A depth camera sits on top of a small robot and is tilted by hand. This part joins the two.

1. Datum: the camera's tilt hole. Its lug is 8 mm wide, 4.5 mm in radius, with a 3 mm cross bolt and M3 washers.
2. The camera's flat underside lies 5 mm above the hole and runs from 15 mm ahead of it to 23 mm behind.
3. The camera weighs 170 g; its centre lies 16.5 mm above the hole and 4 mm behind.
4. It tilts 25° up and 25° down, with a fixed end each way, stays where it is set, and never touches the cover.
5. The cover is flat here, with M3 threaded inserts 15 mm ahead of the hole and 12 mm behind.
6. Dry indoor use; 5 a year.

Friction can hold this camera: at full tilt its weight turns the joint with only 0.018 N m. A fork squeezed by the cross bolt is enough. With 100 N of bolt force beyond what closes the slot, two faces with a friction of 0.2 at 3 mm radius give 0.12 N m.

I print it in PA12, which bends a little without cracking. The slot is 8.2 mm wide and the cheeks 3.9 mm thick, so the bolt closes 0.2 mm of play and then grips.

The top of the fork is cut as two flats, each sloping 25°. The camera's underside lands on one or the other, so the ends of travel need no extra part. With the hole 7.6 mm above the cover, the rear edge still clears it by over 2 mm at full upward tilt. The foot is a 41 × 18 mm oval, 3 mm thick, with a screw ahead of the fork and one behind.

The part in build123d (millimetres):

```python
"""Camera neck. A fork that the tilt bolt squeezes onto the camera's lug; its two top flats are the tilt stops.
The origin is the robot's, not the tilt hole: the hole lies at (0, -4, 107), the cover's top at z = 99.4, and the camera looks toward -y."""

from build123d import *

CLEAR_M3 = 3.4
WASHER_D = 7
BODY_T = 3
CEILING = 17
RIM = CEILING + BODY_T
DOME_H = 77
HATCH_GAP = 0.4
HATCH_T = 2
HATCH_TOP = RIM + DOME_H + HATCH_GAP + HATCH_T
TILT_AT, TILT_DROP, CAMERA_LUG_W = (0, -4, 107), 5, 8
TILT_RANGE = (-25, 25)
NECK_W, NECK_BASE_T, NECK_SCREWS, FORK_PLAY = 16, 3, (-19, 8), 0.2
UP = (Align.CENTER, Align.CENTER, Align.MIN)
CUT = Mode.SUBTRACT

_, hinge_y, hinge_z = TILT_AT
with BuildPart() as neck:
    with BuildSketch(Plane.YZ):
        with Locations((hinge_y, HATCH_TOP)):
            Rectangle(14, hinge_z + TILT_DROP - HATCH_TOP, align=(Align.CENTER, Align.MIN))
        for tilt, gap in ((TILT_RANGE[0], 0), (sum(TILT_RANGE) / 2, 0.3), (TILT_RANGE[1], 0)):
            with Locations(Pos(hinge_y, hinge_z) * Rot(0, 0, -tilt) * Pos(0, TILT_DROP - gap)):
                Rectangle(5 if gap else 30, 5, align=(Align.CENTER, Align.MIN), mode=CUT)
    extrude(amount=NECK_W / 2, both=True)
    with Locations(TILT_AT):
        Box(CAMERA_LUG_W + FORK_PLAY, 20, 20, mode=CUT)
        Cylinder(1.6, NECK_W, rotation=(0, 90, 0), mode=CUT)
    with BuildSketch(Plane.XY.offset(HATCH_TOP)):
        with Locations((0, sum(NECK_SCREWS) / 2 - 1)):
            SlotOverall(41, NECK_W + 2, rotation=90)
        with Locations(*[(0, y) for y in NECK_SCREWS]):
            Circle(CLEAR_M3 / 2, mode=CUT)
    extrude(amount=NECK_BASE_T)
    with Locations(Pos(*TILT_AT) * Rot(0, 90, 0)):
        Cylinder(TILT_DROP, CAMERA_LUG_W + FORK_PLAY, mode=CUT)
        with Locations(Pos(0, 0, NECK_W / 2), Rot(180, 0, 0) * Pos(0, 0, NECK_W / 2)):
            Cylinder(WASHER_D / 2 + 0.5, 2, align=UP, mode=CUT)

result = neck.part
```
